- Hollow shaft between a joint's rotor and the cam of its strain wave gear. One per joint, 500 joints a year.
- Datum: rear end, forward positive. It is fitted from the front, through bearing and seal.
- Code-ring hub: bore 18, locked by a set screw at 2.25.
- Rear bearing: bore 20, at 6.9 to 13.9, pushed forward with 45 N.
- Rotor carrier: bore 23, at 19.4 to 44.4, with a keyway for a 4 x 4 x 16 key centred at 31.9.
- Front bearing: bore 25, at 62.3 to 69.3, taking 100 N of thrust either way.
- Lip seal for a 30 mm shaft, at 70.3 to 75.3, in grease.
- Cam: bore 20, rear face at 85.9; six M2.5 screws on a 27 circle, at 0 degrees and every 60, reach 5 mm past that face.
- A tube up to 14.04 across stands in the centre.
- 1 N m, 3 peak; up to 4,050 rpm. The cam may run 0.02 mm out.

Torque hardly matters: even taken as an 18 x 15 tube under the keyseat, 3 N m gives about 5 MPa. The seal and the run-out decide. The lip runs at up to 6.4 m/s, so the shaft is 42CrMo4 with its land hardened to at least 55 HRC, as seal makers ask above 4 m/s, and all seats are ground in one holding.

Because it enters from the front, the diameters fall toward the rear: 30, 25.01, 22.96, 20.01 and 17.98. The steps at 13.9, 44.4 and 69.3 are shoulders for rear bearing, carrier and front bearing. Circlip grooves hold carrier and front bearing from the other side, so the thrust is taken both ways. A ramp from 27.3 to 30 over 3.5 mm opens the seal's lip.

The cam sits on a 20.01 pilot, 3 long, against a 33 mm flange. The flange is 9 thick, so its 6.8 mm screw holes stay blind. The 15 mm bore clears the tube by about 0.5 a side and leaves 1.5 under the keyseat.

The part in CadQuery (millimetres):

```python
"""Motor shaft."""

import math
import cadquery as cq

CAP_L, PLATE_T, MOTOR_HOUSING_L, GEAR_HOUSING_L = 35.4, 5, 39.5, 20.5
Z_PLATE = CAP_L
Z_MOTOR_HOUSING = Z_PLATE + PLATE_T
Z_GEAR_HOUSING = Z_MOTOR_HOUSING + MOTOR_HOUSING_L
Z_BRIM = Z_GEAR_HOUSING + GEAR_HOUSING_L
SEAM, EDGE, LEAD = 0.2, 0.3, 0.5
PLAY = 0.04  # the carrier's bonded seat, the middle of H7/f7; the hub's slip fit takes half, the middle of H7/g6
K5 = 0.01  # tight seats in bearings, and in the cam
M25 = 2.5
M25_CORE = 2.05
SHORT_TAP_DEPTH, SHORT_DRILL_DEPTH = 5.8, 6.8  # blind M2.5 in the flange

CAM_PCD = 27
FLEX_L = 25
CAM_L = 7.7
CAM_BORE = 20
Z_CAM = Z_BRIM + FLEX_L - EDGE - CAM_L
STACK_L = 20
ROTOR_L = 21
STATOR_SEAT_L = 32
Z_STATOR = Z_MOTOR_HOUSING + STATOR_SEAT_L - STACK_L
Z_ROTOR = Z_STATOR - (ROTOR_L - STACK_L) / 2
FRONT_BEARING = (25, 37, 7)
REAR_BEARING = (20, 32, 7)
SHAFT_SEAL = (30, 40, 5)
SEAL_RAMP_D, SEAL_RAMP_L = 27.3, 3.5  # DIN 3760 lead-in for a 30 shaft, 21 degrees; its foot is the front bearing's shoulder
WASHER_GAP = 1.5
RING_PROUD = 0.1  # of the front bearing's outer ring over its seat, so that the retainer clamps it
PLATE_LIP_T = 1.5
GEAR_WEB_AT = 14
Z_REAR_BEARING = Z_PLATE + PLATE_LIP_T + WASHER_GAP
Z_FRONT_BEARING = Z_GEAR_HOUSING + GEAR_WEB_AT - RING_PROUD
BOARD_T = 1.6
SHORT_POST = 7
Z_ENCODER = Z_PLATE - SHORT_POST - BOARD_T
CODE_RING = (20, 34.5, 1.5)
SENSOR_H = 0.95
SENSOR_GAP = 0.4
HUB_COLLAR_L = 5
FLAT_DEPTH = 0.3
FLAT_L = 3
HUB_TRIM = 0.25  # room to set the code ring's gap to its sensor, between the hub's lip and the shaft's end
SET_SCREW_AT = CODE_RING[2] + HUB_COLLAR_L / 2
Z_MOTOR_RING = Z_ENCODER + BOARD_T + SENSOR_H + SENSOR_GAP  # the faces that the chips read
Z_SHAFT = Z_MOTOR_RING + CODE_RING[2] + HUB_TRIM
SHAFT_BORE, SHAFT_END_D, CARRIER_BORE, SHAFT_FLANGE_D, SHAFT_FLANGE_T, SHAFT_PILOT_L = 15, 18, 23, 33, 9, 3
CARRIER_L = 25
CARRIER_FLANGE_T = 3
Z_CARRIER = Z_ROTOR + ROTOR_L + CARRIER_FLANGE_T - CARRIER_L
CLIP_GROOVE_W = 1.3
CARRIER_CLIP, BEARING_CLIP = (CARRIER_BORE, 22, 2.9, 4.3), (FRONT_BEARING[0], 23.9, 3, 4.4)  # DIN 471: shaft, groove, back, lug
KEY_W = 4
KEY_L = 16
KEY_SEAT = 2.5
KEY_Z = Z_CARRIER + CARRIER_L / 2 - Z_SHAFT
SHAFT_FACE = Z_CAM - Z_SHAFT
SHAFT_L = SHAFT_FACE + SHAFT_PILOT_L
SHAFT_GROOVES = [(*CARRIER_CLIP[:2], Z_CARRIER - Z_SHAFT), (*BEARING_CLIP[:2], Z_FRONT_BEARING - Z_SHAFT)]  # shaft, groove, front wall
SHAFT_FLAT_Z = Z_MOTOR_RING + SET_SCREW_AT - Z_SHAFT


def chamfered(corners):
    """The points (diameter, z) of a closed turned section whose corners are (diameter, z) or (diameter, z, chamfer)."""
    points = []
    for k, (d, z, *chamfer) in enumerate(corners):
        if not chamfer:
            points.append((d, z))
            continue
        for d_to, z_to, *_ in (corners[k - 1], corners[(k + 1) % len(corners)]):
            share = chamfer[0] / math.hypot((d_to - d) / 2, z_to - z)
            points.append((d + (d_to - d) * share, z + (z_to - z) * share))
    return points


def turned(corners):
    points = [(d / 2, z) for d, z in chamfered(corners)]
    return cq.Workplane("XZ").polyline(points).close().revolve(360, (0, 0), (0, 1))


def band(bore, outside, z0, z1):
    return turned([(bore, z0), (outside, z0), (outside, z1), (bore, z1)])


def flat(d, z):
    """A seat for a set screw, across a shaft of diameter d."""
    return cq.Workplane("YZ", origin=(d / 2 - FLAT_DEPTH, 0, z)).rect(d, FLAT_L).extrude(1)


SHAFT_STEPS = [Z_REAR_BEARING - Z_SHAFT, Z_REAR_BEARING + REAR_BEARING[2] - Z_SHAFT, Z_CARRIER + CARRIER_L - Z_SHAFT,
               Z_FRONT_BEARING + FRONT_BEARING[2] - Z_SHAFT, SHAFT_FACE - SHAFT_FLANGE_T]
SHAFT_SEATS = [SHAFT_END_D - PLAY / 2, REAR_BEARING[0] + K5, CARRIER_BORE - PLAY, FRONT_BEARING[0] + K5, SHAFT_SEAL[0]]
SHAFT_PILOT_D, SHOULDER_R = CAM_BORE + K5, 0.5


def shaft_outside():
    """Seats for encoder hub, rear bearing, carrier and front bearing, the seal's ramp and land, then the cam's flange and pilot."""
    corners, land_d = [], SHAFT_SEATS[-1]
    for d, start, end in zip(SHAFT_SEATS[:-1], [0] + SHAFT_STEPS, SHAFT_STEPS):
        corners += [(d, start, EDGE), (d, end)]
    corners += [(SEAL_RAMP_D, SHAFT_STEPS[-2]), (land_d, SHAFT_STEPS[-2] + SEAL_RAMP_L), (land_d, SHAFT_STEPS[-1])]
    return corners + [(SHAFT_FLANGE_D, SHAFT_STEPS[-1], EDGE), (SHAFT_FLANGE_D, SHAFT_FACE, EDGE),
                      (SHAFT_PILOT_D, SHAFT_FACE), (SHAFT_PILOT_D, SHAFT_L, LEAD)]


SHAFT_INSIDE = [(SHAFT_BORE, SHAFT_L, EDGE), (SHAFT_BORE, 0, EDGE)]

shaft = turned(shaft_outside() + SHAFT_INSIDE)
reach = SHAFT_SEATS[-1] / 2 + SEAM
shoulder = cq.selectors.BoxSelector(
    (-reach, -reach, SHAFT_STEPS[-1] - SEAM), (reach, reach, SHAFT_STEPS[-1] + SEAM), boundingbox=True
)
shaft = shaft.edges(shoulder).fillet(SHOULDER_R)  # beside the hardened seal land
for d, groove_d, z in SHAFT_GROOVES:
    shaft = shaft.cut(band(groove_d, d + 1, z - CLIP_GROOVE_W, z))
shaft = shaft.cut(flat(SHAFT_END_D, SHAFT_FLAT_Z))
keyway = (
    cq.Workplane("YZ", origin=(CARRIER_BORE / 2 - KEY_SEAT, 0, KEY_Z))
    .slot2D(KEY_L, KEY_W, 90)
    .extrude(KEY_W)
)
shaft = shaft.cut(keyway)
shaft = (
    shaft.copyWorkplane(cq.Workplane("XY", origin=(0, 0, SHAFT_FACE)))
    .polarArray(CAM_PCD / 2, 0, 360, 6)
    .cboreHole(M25_CORE, M25, SHORT_TAP_DEPTH, SHORT_DRILL_DEPTH)  # M2.5 for the cam
)

result = shaft
```
